We need the fixed part of the magnetic circuit for a 1000/5 A split transformer. It closes against a separate short core. Take the window's centre as datum, in mm.

Two bobbins, each 104 long and centred on y = 0, slide over its legs at x = ±56. Their bores narrow to 13 across and 19 deep. The joint with the short core lies at y = -61, and the gap there may be 0.02 at most. At the other end, solder tags come down to y = 80 and need 3 of air.

The 200 turns must induce 2.1 V at 50 Hz with the flux below 0.4 T, and magnetising current is the main source of error. It works in dry air, inside a case, at up to about 80 °C. Volume is 20,000 a year.

Magnetising current sets the error, so I use grain-oriented steel wound as a ring: the grain then follows the flux through the corners, which straight stacked strips would not do. The ring is annealed, bonded, cut and ground at y = -61. Grinding gives the flat faces that a 0.02 mm joint needs.

The section is 12 x 18 mm, which leaves 1 mm in the narrowest part of the bobbins. Flux is 2.1 / (4.44 x 50 x 200 x 216e-6) = 0.22 T, about half the limit.

The legs stand 100 mm apart inside. The back's outer face is at y = 76, 4 mm from the solder tags. Inner corners have a radius of 5 mm so the strip can be wound round them, which makes the outer ones 17 mm.

The part in FreeCAD (millimetres):

```python
"""U core."""

import FreeCAD as App
import Part
from FreeCAD import Vector

WINDOW_X, WINDOW_Y = 40, 60  # from the window's middle; it takes bars to 100 x 10
LEG = 32
CORE_T = 12
CORE_W = 18
CORE_R = 5
CORE_PROUD = 1
LEG_X = WINDOW_X + LEG / 2
CORE_TOP, CORE_CUT = 64, -WINDOW_Y - CORE_PROUD  # inner face, and the ground joint


def rounded_block(out):
    """Block from the ground joint up, out from the core's inner faces, with its top corners rounded."""
    width = 2 * LEG_X - CORE_T + 2 * out
    top = CORE_TOP + out
    block = Part.makeBox(width, top - CORE_CUT, CORE_W, Vector(-width / 2, CORE_CUT, -CORE_W / 2))
    corners = [
        e for e in block.Edges
        if abs(e.CenterOfMass.z) < 0.001 and abs(e.CenterOfMass.y - top) < 0.001
    ]
    return block.makeFillet(CORE_R + out, corners)


half = rounded_block(CORE_T).cut(rounded_block(0))

result = half
Part.show(result)
```
